Two steel posts, 50 × 100 mm, carry a control box of about 40 kg over a driverless stacker and need tying together at the top, where their inner faces are 700 mm apart. Hard braking or a sharp turn pushes on the box with some 160 N. The tie comes about 1.1 m above the posts' fixing. From mid-span, a warning lamp hangs underneath on M6 screws at x −287 and −237 mm, and a 1.2 kg scanner at x 272 and 322 mm. One M5 screw goes into the rear face at x −227 mm. 150 a year, indoors.

With stiff corners, posts and beam work as a frame, and each corner takes about 160 × 1.1 / 4 = 44 N·m. A 40 × 40 × 3 mm box section has 4,700 mm³, so that is 9 MPa. Strength isn't the question; the square section is chosen for stiffness both ways and for flat faces to hang things on.

It is S235, sawn square to 700 mm and welded between the posts, with no end plates.

A 3 mm wall holds too little thread for screws that carry a scanner over people's heads, and nobody can reach a nut inside a closed tube. The five holes are therefore drilled for blind rivet nuts: 9 mm for the four M6 underneath, 7 mm for the M5 behind. The outermost hole's edge stays 23 mm from the post, clear of the weld.

CAD program (build123d, mm):

```python
"""Cross beam."""

from functools import cache
from build123d import *

Y = Vector(0, 1, 0)
Z = Vector(0, 0, 1)
SIDES = (-1, 1)
POST_X = 375
POST_W = 50
BEAM_W = 40
BEAM_T = 3
BEAM_FACE_SCREW_X = -227
SPOT_X = -262
CURTAIN_AT = (297, -62, 1822)
RIVET_HOLE = {5: 7, 6: 9}


def facing(point, way):
    """A place at the point whose z points that way."""
    return Plane(Vector(point), z_dir=way).location


def rod(d, length, starts, way=Z, mode=Mode.ADD):
    with Locations(*[facing(p, way) for p in starts]):
        Cylinder(d / 2, length, align=(Align.CENTER, Align.CENTER, Align.MIN), mode=mode)


def drill(d, depth, starts, way=-Z):
    rod(d, depth, starts, way, Mode.SUBTRACT)


BEAM_SCREWS = [(x + s * 25, 0) for x in (SPOT_X, CURTAIN_AT[0]) for s in SIDES]


@cache
def make_cross_beam():
    half, inner = BEAM_W / 2, BEAM_W / 2 - BEAM_T
    with BuildPart() as part:
        with BuildSketch(Plane.YZ):
            RectangleRounded(BEAM_W, BEAM_W, 2 * BEAM_T)
            RectangleRounded(2 * inner, 2 * inner, BEAM_T, mode=Mode.SUBTRACT)
        extrude(amount=POST_X - POST_W / 2, both=True)
        drill(RIVET_HOLE[6], BEAM_T, [(*p, -half) for p in BEAM_SCREWS], Z)
        drill(RIVET_HOLE[5], BEAM_T, [(BEAM_FACE_SCREW_X, -half, 0)], Y)
    return part.part


result = make_cross_beam()
```
